Under the circuit board of a small hovering toy, an infrared emitter looks at the floor. A sensitive receiver shares its compartment, so none of the emitter's light may stay inside. Heights are from the compartment's underside; the emitter's axis is the centre.

- The board's underside is at 11.3 mm. The emitter's flange, 3.8 mm across and 1 mm thick, lies against it.
- Its body points down: 2.9 to 3.1 mm across between batches, 4.2 mm long.
- The compartment's floor lies from 0 to 1.3 mm and has a 4.9 mm hole on the axis.
- Free radius: 2.6 mm up to 9 mm, 2.9 mm above that.
- The part is pushed on by hand before the board goes in, and stays on during handling and falls of 1.5 m.
- No glue.
- 300,000 a year.

A rigid tube would be loose on a 2.9 mm body or jam on a 3.1 mm one. The sleeve is therefore soft black TPE, and a band in its bore does the holding. The band is 2.6 mm across and 2.4 mm long, so it stretches by 12 to 19 % over any emitter in the range.

The sleeve is 11.8 mm long. It starts at the board, covers the flange in a 3.86 mm recess and ends 0.5 mm below the compartment, so light has no open path inside. The body is 4.8 mm across and tapers to about 4.6 mm near the nose, which finds the 4.9 mm hole easily. Only the collar round the flange grows to 5.75 mm, where the free radius allows it; that keeps 0.9 mm of wall there.

It is injection moulded and parted at the collar. The core pin forms the bore, and the soft band strips off it, so the undercut needs no moving steel.

CAD program (build123d, mm):

```python
"""Emitter sleeve. Shrouds the downward emitter, flange and all; it is soft, and a band in its bore grips the T-1 body. Nose at z = 0"""

import math
from build123d import *

CUP_Z = 3
SEAT_DRAFT = 0.55
LED_D = 3
LED_FLANGE = 3.8
LED_BASE = 1
LED_L = 4.2
BOARD_Z = 14.3
SLEEVE_D = 4.8
SLEEVE_TOP = 5.75
SLEEVE_Z = CUP_Z - 0.5
SLEEVE_L = BOARD_Z - SLEEVE_Z
SLEEVE_GRIP, SLEEVE_GRIP_L, SLEEVE_LEAD = 2.6, 2.4, 0.4  # the soft band that stretches over any T-1 body, 2.9 to 3.1 across


def tan(degrees):
    return math.tan(math.radians(degrees))


r, flange, step = SLEEVE_D / 2, LED_FLANGE / 2 + 0.03, SLEEVE_L - LED_BASE
nose, mouth = r - (step - 1.3) * tan(SEAT_DRAFT), LED_D / 2 - step * tan(SEAT_DRAFT)
band = step - SLEEVE_LEAD
with BuildPart() as sleeve:
    with BuildSketch(Plane.XZ):
        Polygon((mouth, 0), (nose - 0.3, 0), (nose, 0.4), (r, step - 1.3), (SLEEVE_TOP / 2, step - 0.5), (SLEEVE_TOP / 2, SLEEVE_L), (flange, SLEEVE_L), (flange, step),
                (LED_D / 2, step), (SLEEVE_GRIP / 2, band), (SLEEVE_GRIP / 2, band - SLEEVE_GRIP_L), (LED_D / 2 - LED_L * tan(SEAT_DRAFT), step - LED_L), align=None)
    revolve(axis=Axis.Z)

result = sleeve.part
```
